The elevator servo of a survey drone sits upright inside the vertical fin. Design what holds it and its cover.

Take the shaft axis at the top of the servo case as datum. The case reaches 22 mm forward, 8 aft and 31 down, and is 10 thick. Its two lugs, 6.6 mm square and 1.5 mm thick, have holes 11.2 aft and 12 down, and 7 forward and 34.2 down. The lead plugs into the front face, 26 down. The 15 mm arm lies 2.5 to 4.5 mm above the case and points right, through a slot in the cover. It swings 27° each way and can push or pull 70 N at the end of its travel.

The cover is 42 x 58 x 1 mm, from 26 forward to 16 aft and from 39 below to 19 above. Its inner face lies 5.1 mm to the right of the axis. Four 2.2 mm screws hold it, 22 forward and 12 aft, at 35 below and 15 above. The 1.1 mm ASA skin has an opening 0.3 mm larger all round. The fin's outside is 8 mm to the right of the axis at the opening's front and about 5 at its rear. 100 a year, outdoors.

Skin of 1.1 mm holds little more than one turn of a 2.2 mm tapping screw, so all the screws need a fitting behind it. I sinter one in PA12: pockets, bosses and a curved flange come in one piece, with no tool to pay for at 100 a year.

The servo drops in from the cover side. Its pocket is 30.4 x 31.4 mm, giving 0.2 mm play round the case, with 1.2 mm side walls. These and the two lug seats take the rod's 70 N. A shorter space above the case clears the arm, and a notch at the front lets the lead out.

The outer flange is 48 x 64 mm and is trimmed to the fin's inner surface. It leaves a land 2.7 mm wide round the opening, roughly 560 mm² of adhesive, so 70 N gives 0.13 MPa of direct shear. The cover's seat stays flat although the fin tapers. Four 5.6 mm bosses with 1.7 mm pilot holes take its screws.

The part in CadQuery (millimetres):

```python
"""Elevator servo frame, drawn in its place in the drone: x to the left of the middle, y aft from the nose, z up from the ground.
The brief's datum, the shaft axis at the top of the servo case, lies at (-3, 1139.3, 317)."""

import math
import cadquery as cq

SIDES = (1, -1)
SHELL = 1.1  # fuselage
FIT = 0.15
PILOT_2_2 = 1.7
FIN_TOP = 345
FIN = [(250, 882, 1234, 54), (257, 889, 1234, 43), (263, 898, 1234, 36), (271, 926, 1233, 30), (280, 957, 1233, 27), (296, 987, 1233, 25),
       (322, 1013, 1233, 23), (FIN_TOP, 1029, 1233, 22)]
COVER_Y = (-26, 16)
COVER_Z = (-39, 19)
COVER_IN = 5.1
COVER_SCREWS = [(y, z) for y in (-22, 12) for z in (-35, 15)]
SERVO_LEAD, SERVO_LUGS, LUG_T = (0, -22, -26), [(11.2, -12), (-7, -34.2)], 1.5
SERVO = (-3, 1139.336, 317)


def block(xs, ys, zs, radius=0):
    """A box between the given limits, with its edges along x rounded."""
    size = [b - a for a, b in (xs, ys, zs)]
    body = cq.Workplane("XY").box(*size, centered=False).translate((xs[0], ys[0], zs[0]))
    return body.edges("|X").fillet(radius) if radius else body


def rods(d, spots, a, b):
    """Rods along x from a to b, at spots in (y, z)."""
    return cq.Workplane("YZ", origin=(a, 0, 0)).pushPoints(spots).circle(d / 2).extrude(b - a)


def grown(span, by):
    return span[0] - by, span[1] + by


def faired(rows, at):
    """The row at a station, on curves that pass through the rows without overshoot."""
    knots = [r[0] for r in rows]
    rates = [[(v - u) / (b[0] - a[0]) for u, v in zip(a[1:], b[1:])] for a, b in zip(rows, rows[1:])]
    slopes = [rates[0], *([2 * p * q / (p + q) if p * q > 0 else 0 for p, q in zip(a, b)] for a, b in zip(rates, rates[1:])), rates[-1]]
    k = min(max(sum(knot <= at for knot in knots) - 1, 0), len(rates) - 1)
    h = knots[k + 1] - knots[k]
    t = (at - knots[k]) / h
    return (at, *((1 + 2 * t) * (1 - t) ** 2 * a + t * (1 - t) ** 2 * h * p + t * t * (3 - 2 * t) * b + t * t * (t - 1) * h * q
                  for a, b, p, q in zip(rows[k][1:], rows[k + 1][1:], slopes[k], slopes[k + 1])))


def steps(a, b, count):
    return [a + (b - a) * k / (count - 1) for k in range(count)]


def spline(points):
    return cq.Edge.makeSpline(points, parameters=list(range(len(points))), scale=False)


def foil_side(row, u, inset):
    """y on a NACA four-digit section with a 1 mm trailing edge, and the half thickness left there."""
    _, y0, y1, thick = row
    chord = y1 - y0

    def half(v):
        return 5 * thick * (0.2969 * v ** 0.5 - 0.126 * v - 0.3516 * v ** 2 + 0.2843 * v ** 3 - 0.1036 * v ** 4) + v / 2

    slope = math.atan2(half(u + 1e-6) - half(u), 1e-6 * chord)
    return y0 + u * chord + inset * math.sin(slope), half(u) - inset * math.cos(slope)


def foil(row, inset):
    """A section across z. It ends where less than its land is left."""
    land = 1

    def spot(t, side):
        y, h = foil_side(row, (1 - math.cos(t)) / 2, inset)
        return cq.Vector(side * h, y, row[0])

    room = [t for t in steps(0, math.pi, 800) if spot(t, 1).x > land / 2]
    upper, lower = ([spot(t, side) for t in steps(room[0], room[-1], 14)] for side in SIDES)
    return cq.Wire.assembleEdges([spline(upper), cq.Edge.makeLine(upper[-1], lower[-1]),
                                  spline(lower[::-1]), cq.Edge.makeLine(lower[0], upper[0])])


def fin_row(rows, z, inset):
    """An inset row allows for the sweep of the leading edge and the flare of the root."""
    (_, y0, y1, thick), below, above = (faired(rows, z + dz) for dz in (0, -1, 1))
    sweep_back, flare = (above[1] - below[1]) / 2, (above[3] - below[3]) / 4
    return z, y0 + inset * (math.hypot(1, sweep_back) - 1), y1, thick - 2 * inset * (math.hypot(1, flare) - 1)


def fin(rows, inset):
    return cq.Solid.makeLoft([foil(fin_row(rows, z, inset), inset) for z in steps(rows[0][0], rows[-1][0], 15)])


def servo_pocket():
    pocket = (
        block((-14, -COVER_IN), grown(COVER_Y, 0.3), grown(COVER_Z, 0.3), 3)
        .union(block((-6, 5.3), (-22.2, 8.2), (-31.2, 0.2)))
        .union(block((-6, 5.3), (-9, 9), (0.2, 6)))
        .union(block((-6, 3), (-26, -21), (SERVO_LEAD[2] - 4.6, SERVO_LEAD[2] + 4.6)))
        .union(rods(PILOT_2_2, COVER_SCREWS, -6, 3))
    )
    for y, z in SERVO_LUGS:
        pocket = pocket.union(block((-6, LUG_T / 2), (y - 3.5, y + 3.5), (z - 3.5, z + 3.5)))
    return pocket.union(rods(PILOT_2_2, SERVO_LUGS, 0, 6.5))


room = cq.Workplane(obj=fin(FIN, SHELL + FIT))

cradle = (
    block((-12, 2.6 - COVER_IN), grown(COVER_Y, 3), grown(COVER_Z, 3), 5)
    .union(block((-COVER_IN, 6.3), (-23.4, 9.4), (-32.4, 1.4)))
    .union(block((-COVER_IN, 6.3), (-10.2, 10.2), (-1, 7.2)))
    .union(rods(5.6, COVER_SCREWS, -COVER_IN, 2.5))
)
for y, z in SERVO_LUGS:
    cradle = cradle.union(block((-COVER_IN, 6.3), (y - 4.6, y + 4.6), (z - 4.6, z + 4.6)))

seat = block((-COVER_IN, 2.6 - COVER_IN), COVER_Y, COVER_Z, 3)

result = (
    cradle.translate(SERVO)
    .intersect(room)
    .union(seat.translate(SERVO))
    .cut(servo_pocket().translate(SERVO))
)
```
